The dispenser's jet leaves through this part, straight down into the user's vessel. A screw cap closes it between uses. Heights are from the bottle's rim, on the jet's vertical axis.

- Tube: FEP, 4 mm outside and 2.5 mm inside, straight from height 25 down to its end at 17.
- Housing: a seat open from below, ceiling at 25.2 mm. It is 7.2 mm wide, round in front and square behind, where it ends 2.8 mm from the axis. Two ramped beads narrow the rear part to 6.6 mm at about 20.5. The housing ends at 19.7.
- Cap: mouth at 19.5 mm, M7 x 1 down to 13.3, then 6.0 mm to 11.8, then 4.5 mm to a flat floor at 2.0, which has to seal.

Unscrewing the cap takes about 0.05 N·m, and none of it may twist the tube. Expect 10 mL in 1.5 s, and 2.5 bar if someone pumps against the closed cap. Concentrated acids, peroxide, 15 to 40 °C, no metals. Quantity: 3,000 a year.

The cap's torque must end in the housing, so the head fills the seat's shape: 7 mm wide, round in front and flat 2.7 mm behind the axis. It is 4 mm high and snaps in above the beads, which catch it by 0.2 mm a side. The 5.8 mm neck below clears them and also gives the thread a run-out.

From the top, a 3.8 mm socket takes 8 mm of tube, 0.2 mm tight, with a cone to lead it in. At 2.5 bar the tube is pushed out with about 3 N, and the beads back up its grip.

Below the thread a slim stem, 4.2 tapering to 4 mm, reaches the cap's floor, and its flat end is the seal. The part is 23 mm long. Through the 1.8 mm bore, 10 mL in 1.5 s leaves at 2.6 m/s, which takes about 0.03 bar before friction.

ETFE withstands the acids and is stiff enough to keep a small thread. I turn it, because the thread and sealing end are best cut, then mill the head.

The part in CadQuery (millimetres):

```python
"""Nozzle, drawn upside down: z = 0 is its top end, 25 mm above the bottle's rim, and Z points down to the cap. +X is the front."""

from math import radians, tan
import cadquery as cq

HOSE_TIGHT = 0.2
LEAD = 0.4
LEAD_ANGLE = 30
BEND_Z = 25
HOSE_D = 4
HOSE_SOCKET = 8
CAP_M = 7
CAP_THREAD = 5
NOZZLE_L = 23
NOZZLE_BORE = 1.8
KEY_TAIL = 2.7
KEY_H = 4
KEY_NECK = 5.8
CAP_Z = 19.5
NOZZLE_THREAD = BEND_Z - CAP_Z + CAP_THREAD
NOZZLE = [(KEY_NECK, KEY_H), (KEY_NECK, NOZZLE_THREAD - CAP_THREAD), (CAP_M, NOZZLE_THREAD - CAP_THREAD),
          (CAP_M, NOZZLE_THREAD - 0.7), (CAP_M - 1.4, NOZZLE_THREAD), (4.2, NOZZLE_THREAD), (4, NOZZLE_L)]


def spin(points):
    """Revolves a closed contour of (diameter, height) about Z."""
    return (
        cq.Workplane("XZ")
        .polyline([(d / 2, z) for d, z in points])
        .close()
        .revolve(360, (0, 0), (0, 1))
    )


def solid(points):
    """Closes a contour on its axis."""
    return [(0, points[0][1]), *points, (0, points[-1][1])]


def nozzle_key():
    """The outline of the nozzle's head."""
    r = CAP_M / 2
    return (
        cq.Workplane("XY")
        .moveTo(0, -r)
        .threePointArc((r, 0), (0, r))
        .lineTo(-KEY_TAIL, r)
        .lineTo(-KEY_TAIL, -r)
        .close()
    )


SOCKET_D = HOSE_D - HOSE_TIGHT
# The cone at the mouth of the socket, the socket and the bore.
NOZZLE_BORES = [(SOCKET_D + 2 * LEAD, 0), (SOCKET_D, LEAD / tan(radians(LEAD_ANGLE))), (SOCKET_D, HOSE_SOCKET),
                (NOZZLE_BORE, HOSE_SOCKET), (NOZZLE_BORE, NOZZLE_L)]

result = (
    nozzle_key()
    .extrude(KEY_H)
    .union(spin(solid(NOZZLE)))
    .cut(spin(solid(NOZZLE_BORES)))
)
```
